The squeegee of a floor scrubber comes off for washing, while its guides, lifting cable and suction hose stay on the machine. One piece has to hold these three and release the squeegee toward the rear.

Positions in mm from the swing axis, x sideways and y backward:

- Two guide posts with 8 mm spigots at (±92, 302).
- Lifting eye, M6, at (0, 288).
- Suction tube of 40 mm outside and 36 mm bore, upright at (32, 317). A foam ring 54 mm across seals below it.
- Two M8 studs on the squeegee at (±212, 236), each with an 18 mm collar to rest on and a hand knob above.
- Load: about 100 N at the eye, carried by spring force and weight; the lift stops by a switch.
- Dirty water and cleaner. 200 a year.

Posts, tube and studs lie near one arc, so the carrier is a flat arc of 5 mm stainless 304, 38 mm wide at a mean radius of 317 mm. The laser cuts everything but the M6 thread for the eye. Tube and posts are welded on, which asks for the same steel.

Two 8.6 mm slots start at the studs and run out through the rear edge. With the knobs loose the squeegee slips backward and nothing has to be unscrewed. Round the tube the plate widens to 56 mm, so the whole foam ring has a flat face. A short tongue reaches forward to the eye.

The weakest section lies beside the 36 mm hole, with 20 mm of plate left. Even if all of a 100 N lift hung on the two studs, 50 N at 180 mm would bend it with 9 N m, or 108 MPa. It wouldn't stand a stalled actuator, so the switch must be set with care.

The part in CadQuery (millimetres):

```python
"""Squeegee carrier."""

import math
import cadquery as cq

CARRIER_R = (298, 336)
CARRIER_SPAN = 94
CARRIER_T = 5
PORT_GASKET = (54, 6)
KNOB_R = 317
KNOB_TURN = 42
GUIDE_AT = (92, 302)
PORT_AT, EYE_AT = (32, 317), (0, 288)  # the suction tube stands off the middle, where its hose has room to swing to both sides
SPIGOT_D = 40
SIDES = (1, -1)


def polar(r, angle):
    return r * math.cos(math.radians(angle)), r * math.sin(math.radians(angle))


def arc_slot(r0, r1, span, t):
    """A plate along an arc about the origin, centred on +y, with round ends."""
    a0, a1 = 90 - span / 2, 90 + span / 2
    # the round ends reach half the width beyond the span
    (x, y), (dx, dy) = polar((r0 + r1) / 2, a0), polar((r1 - r0) / 2, a0 - 90)
    return (
        cq.Workplane("XY")
        .moveTo(*polar(r1, a1))
        .threePointArc((0, r1), polar(r1, a0))
        .threePointArc((x + dx, y + dy), polar(r0, a0))
        .threePointArc((0, r0), polar(r0, a1))
        .threePointArc((-x - dx, y + dy), polar(r1, a1))
        .close()
        .extrude(t)
    )


KNOBS = [polar(KNOB_R, 90 - s * KNOB_TURN) for s in SIDES]
GUIDES = [(s * GUIDE_AT[0], GUIDE_AT[1]) for s in SIDES]

port = cq.Workplane("XY").center(*PORT_AT).circle(PORT_GASKET[0] / 2 + 1).extrude(CARRIER_T)

eye_y0, eye_y1 = EYE_AT[1] - 8, PORT_AT[1]
eye = (
    cq.Workplane("XY")
    .center(0, (eye_y0 + eye_y1) / 2)
    .rect(24, eye_y1 - eye_y0)
    .extrude(CARRIER_T)
    .edges("|Z")
    .fillet(8)
)

result = (
    arc_slot(*CARRIER_R, CARRIER_SPAN, CARRIER_T)
    .union(port)
    .union(eye)
    .pushPoints([(x, y + 25) for x, y in KNOBS])
    .slot2D(50 + 8.6, 8.6, 90)
    .cutBlind(CARRIER_T)
    .pushPoints([PORT_AT])
    .circle((SPIGOT_D - 4) / 2)
    .cutBlind(CARRIER_T)
    .pushPoints(GUIDES)
    .circle(8.2 / 2)
    .cutBlind(CARRIER_T)
    .pushPoints([EYE_AT])
    .circle(6 / 2)
    .cutBlind(CARRIER_T)
)
```
